A torch cable up to 30 mm thick passes through the greased gear room of a robot's wrist, and this lining keeps the two apart while it turns with the tool at up to 630°/s. From the wrist's centre, the tool flange holds it in a 50 mm seat between 137 and 151 mm to the front, in front of which the flange's bore is 44 mm; it passes a 52 mm reducer bore, a shaft end 30 mm to the side, and a 50 x 65 x 8 lip seal at 28 to 36 mm to the rear, and a fixed bell mouth closes the way at 39 mm. Annual need: 400.

It is a thin tube with one demanding place, the track of the lip seal. C45 can be hardened there, which aluminium can't, so the sleeve is turned from that steel, and the track is hardened and ground.

The tube is 189 mm long, from the bottom of the flange's seat to 1 mm before the bell mouth. The outside is 50.08 mm, a press fit in the 50 mm seat. It clears the reducer's bore by almost 1 mm a side and the shaft's end by 5 mm. The bore is 44 mm, flush with the flange, so the cable meets no step.

The last 25 mm are ground to 49.9 mm. At the tip a cone rises from 46.4 mm over 4 mm, so the sleeve can be pushed through the seal from the front without turning its lip over.

The model, in CadQuery:

```python
"""Wrist sleeve. z runs to the front; z = 0 is its front end, 151 mm in front of the wrist's centre."""

import cadquery as cq

LEAD_IN = 0.5
PRESS = 0.08
SLEEVE_D, SLEEVE_BORE = 50, 44  # cable sleeves of axes 1, 4 and 6
TRACK_D, TRACK_LENGTH, TRACK_LEAD = 49.9, 25, (46.4, 4)  # where a lip seal runs on a sleeve, h11, and its lead-in to DIN 3760
PILOT_DEPTH = 3
SLEEVE_SEAT = 14
WRIST_X1 = -95
WRIST_TAIL = 36
R6_OUTPUT = 45


def sealed_sleeve(length):
    """A sleeve whose free end is the hardened and ground track of a lip seal, with a lead-in."""
    outer, bore = (SLEEVE_D + PRESS) / 2, SLEEVE_BORE / 2
    section = [
        (TRACK_LEAD[0] / 2, -length),
        (TRACK_D / 2, TRACK_LEAD[1] - length),
        (TRACK_D / 2, TRACK_LENGTH - length),
        (outer, TRACK_LENGTH - length),
        (outer, -LEAD_IN),
        (outer - LEAD_IN, 0),
        (bore + LEAD_IN, 0),
        (bore, -LEAD_IN),
        (bore, LEAD_IN - length),
        (bore + LEAD_IN, -length),
    ]
    return cq.Workplane("XZ").polyline(section).close().revolve(360, (0, 0, 0), (0, 1, 0))


result = sealed_sleeve(WRIST_TAIL + 2 - WRIST_X1 + R6_OUTPUT + SLEEVE_SEAT - PILOT_DEPTH)
```
